The surface of a folding cart's shelf half is made of parallel slats. This is the slat next to the seam, where hinge lugs are in the way. Datum: the seam plane, the half's centreline, and the underside of the two long edges, against which the slat's top lies.

- Long edges: 5 mm wide, inner faces 187 mm from the centreline.
- Next slat starts 47.75 mm from the seam. The slat beyond the seam starts 3.25 mm past it. Gaps of 5 to 8 mm.
- Lugs under the edges reach 22 mm from the seam. Seen from above with the seam on the left, they lie 186.7 to 189.2 mm from the centreline at the near end, and 189.5 to 192 mm at the far end.
- A 4 mm wire is fixed across the underside at the centreline. Slat and wire together must stay within 10 mm.
- Load: 24 N spread, 36 N at proof.
- Rain must run off.
- 120,000 a year.

A flat strip would be far too limp over 374 mm, so the slat is a lipped channel, open below: 38 mm wide, 5.5 mm deep, roll-formed from 0.6 mm S235. At proof load it sees 36 × 374 / 8 / 28.5 = 59 MPa. With the wire it is 9.5 mm deep. The 4.5 mm lips give the wire something to be welded to.

The channel stops 3 mm short of each long edge. Only its top face runs on, as a tab 34 mm wide that laps 4.5 mm under the edge for resistance welding and takes up length errors.

On the seam side both tabs are notched back for the lugs, 1 mm past the lugs' tips; the inner lug is also welded to its notch's edge. The notches differ in depth because the lugs do. About 16 mm of each tab keeps its full lap. This is the slat's weak spot: 18 N bends it to about 97 MPa, and the slat's end slope adds to that, so it needs a load test.

CAD program (FreeCAD, mm):

```python
"""Seam slat. Origin at the middle of its face, 22.25 mm from the seam, which lies toward -x."""

import FreeCAD as App
import Part
from FreeCAD import Vector

PLATE_T = 2.5
PLAY = 0.3
SHELF_W = 384
RIM_W = 5
SLAT_W = 38
SLAT_GAP = 6.5
SLAT_L = 368
SLAT_T, SLAT_H, SLAT_LIP = 0.6, 5.5, 4.5  # a lipped channel, open below
TAB_W, TAB_LAP, TAB_R = 34, 4.5, 0.6  # the slat's face runs on under the side rims
LUG_L = 22
RIM_Y = SHELF_W / 2
SLAT_PITCH, TAB_Y = SLAT_W + SLAT_GAP, RIM_Y - RIM_W + TAB_LAP
STAKE_Y = RIM_Y - PLATE_T - PLAY  # outer face of the inner lug
LUG_NOTCH_X, LUG_NOTCH_YS = LUG_L + 1 - SLAT_PITCH / 2, (STAKE_Y, PLATE_T - STAKE_Y)  # the seam slat's tabs give way to the lugs


def centred_box(width, length, height, x, y, z):
    """Centred on x and y, standing on z."""
    return Part.makeBox(width, length, height, Vector(x - width / 2, y - length / 2, z))


def edges_along(shape, axis):
    """The straight edges parallel to the axis."""
    found = []
    for edge in shape.Edges:
        span = edge.Vertexes[-1].Point - edge.Vertexes[0].Point
        if span.cross(axis).Length < 1e-6:
            found.append(edge)
    return found


def make_slat():
    """The face lies on z = 0."""
    y_axis, z_axis = Vector(0, 1, 0), Vector(0, 0, 1)

    bore = centred_box(SLAT_W - 2 * SLAT_T, SLAT_L, SLAT_H - 2 * SLAT_T, 0, 0, SLAT_T - SLAT_H)
    bore = bore.makeFillet(SLAT_T, edges_along(bore, y_axis))
    opening = centred_box(SLAT_W - 2 * SLAT_LIP, SLAT_L, SLAT_H, 0, 0, -1.5 * SLAT_H)
    channel = centred_box(SLAT_W, SLAT_L, SLAT_H, 0, 0, -SLAT_H)
    channel = channel.makeFillet(2 * SLAT_T, edges_along(channel, y_axis))
    channel = channel.cut(bore).cut(opening)

    face = centred_box(SLAT_W - 4 * SLAT_T, SLAT_L, SLAT_T, 0, 0, -SLAT_T)
    tabs = centred_box(TAB_W, 2 * TAB_Y, SLAT_T, 0, 0, -SLAT_T)
    face = face.fuse(tabs).removeSplitter()
    corners = [
        edge for edge in edges_along(face, z_axis)
        if abs(edge.CenterOfMass.x) < TAB_W / 2 + 0.1
        and abs(edge.CenterOfMass.y) < SLAT_L / 2 + 0.1
    ]
    face = face.makeFillet(TAB_R, corners)
    return channel.fuse(face).removeSplitter()


slat = make_slat()
for y, side in zip(LUG_NOTCH_YS, (1, -1)):
    notch = centred_box(
        SLAT_W, SLAT_W, SLAT_T,
        LUG_NOTCH_X - SLAT_W / 2, y + side * SLAT_W / 2, -SLAT_T,
    )
    notch = notch.makeFillet(SLAT_T, edges_along(notch, Vector(0, 0, 1)))
    slat = slat.cut(notch)

result = slat.removeSplitter()
Part.show(result)
```
